Where a 6 mm PVC-jacketed cable leaves a motor, a pull of 30 N must go into the cable cover and not into the plug behind it. Heights count from the motor's flat side and lengths from the outer face of the cover's front wall: the cable's centre runs at 3.8 mm, the wall is 2 mm thick with an arched opening of 3.7 mm radius about that centre, open down to the flat, and behind it a bay runs to 4.8 mm, at least 15 mm wide up to a height of 5 mm, and 7.6 mm high over the cable. The opening has to be closed to IP40, from -20 to +50 °C, on 50,000 motors a year.

A soft part that grips the jacket over its whole length needs no clamp, so TPU is injected round the cable in the mould.

- The bond is 6.5 mm long. A 30 N pull loads it with 30 / (π × 6 × 6.5) = 0.24 MPa.
- Two ears behind the wall take the pull into the cover. They span 14 mm, are 4.5 mm high and 2.5 mm long, and see 30 / (2 × 2.5 × 4.5) = 1.3 MPa in shear. The bay leaves them 0.3 mm of play.
- Through the wall the body has a radius of 3.9 mm, so the cover squeezes it by 0.2 mm and closes the opening. It runs on into the bay 7.7 mm high, where the roof presses it by 0.1 mm, which soft TPU takes.
- Outside, a collar 14 mm wide, 8 mm high and 2 mm thick hides the arch and stops the cable from being pushed in. Its top is flat for 6 mm between corners of 4 mm radius.

The part in CadQuery (millimetres):

```python
"""Grommet. Strain relief, moulded onto the cable's jacket."""

import math
import cadquery as cq

MOULD_DRAFT = 1.0
CLAMP_WALL = 2.0  # the front wall, whose arch clamps the cable
CABLE_D, CABLE_HEIGHT = 6.0, 3.8
GROMMET_WIDTH, GROMMET_HEIGHT, GROMMET_R, GROMMET_COLLAR = 14.0, 8.0, 4.0, 2.0
GROMMET_SQUEEZE = 0.2  # by the cover's arch
EAR_WIDTH, EAR_HEIGHT, EAR_LENGTH = 14.0, 4.5, 2.5  # lead a pull on the cable into the cover's front wall
ARCH_R = 3.7  # in the cover's front wall


def slope(degrees):
    return math.tan(math.radians(degrees))


def arch(radius):
    """The cable's arch, standing on the motor's side."""
    foot = radius + CABLE_HEIGHT * slope(MOULD_DRAFT)
    return (
        cq.Workplane("XY")
        .moveTo(-radius, CABLE_HEIGHT)
        .lineTo(-foot, 0)
        .lineTo(foot, 0)
        .lineTo(radius, CABLE_HEIGHT)
        .threePointArc((0, CABLE_HEIGHT + radius), (-radius, CABLE_HEIGHT))
        .close()
    )


def grommet_body():
    collar = (
        cq.Workplane("XY")
        .center(0, GROMMET_HEIGHT / 2)
        .rect(GROMMET_WIDTH, GROMMET_HEIGHT)
        .extrude(-GROMMET_COLLAR)
        .edges("|Z and >Y")
        .fillet(GROMMET_R)
        .faces("<Z")
        .edges("not <Y")
        .fillet(GROMMET_COLLAR / 4)
    )
    ears = (
        cq.Workplane("XY", origin=(0, 0, CLAMP_WALL))
        .center(0, EAR_HEIGHT / 2)
        .rect(EAR_WIDTH, EAR_HEIGHT)
        .extrude(EAR_LENGTH)
    )
    neck = arch(ARCH_R + GROMMET_SQUEEZE).extrude(CLAMP_WALL + EAR_LENGTH)
    return collar.union(neck).union(ears)


result = (
    grommet_body()
    .faces(">Z")
    .workplane(origin=(0, CABLE_HEIGHT, 0))
    .hole(CABLE_D)
)
```
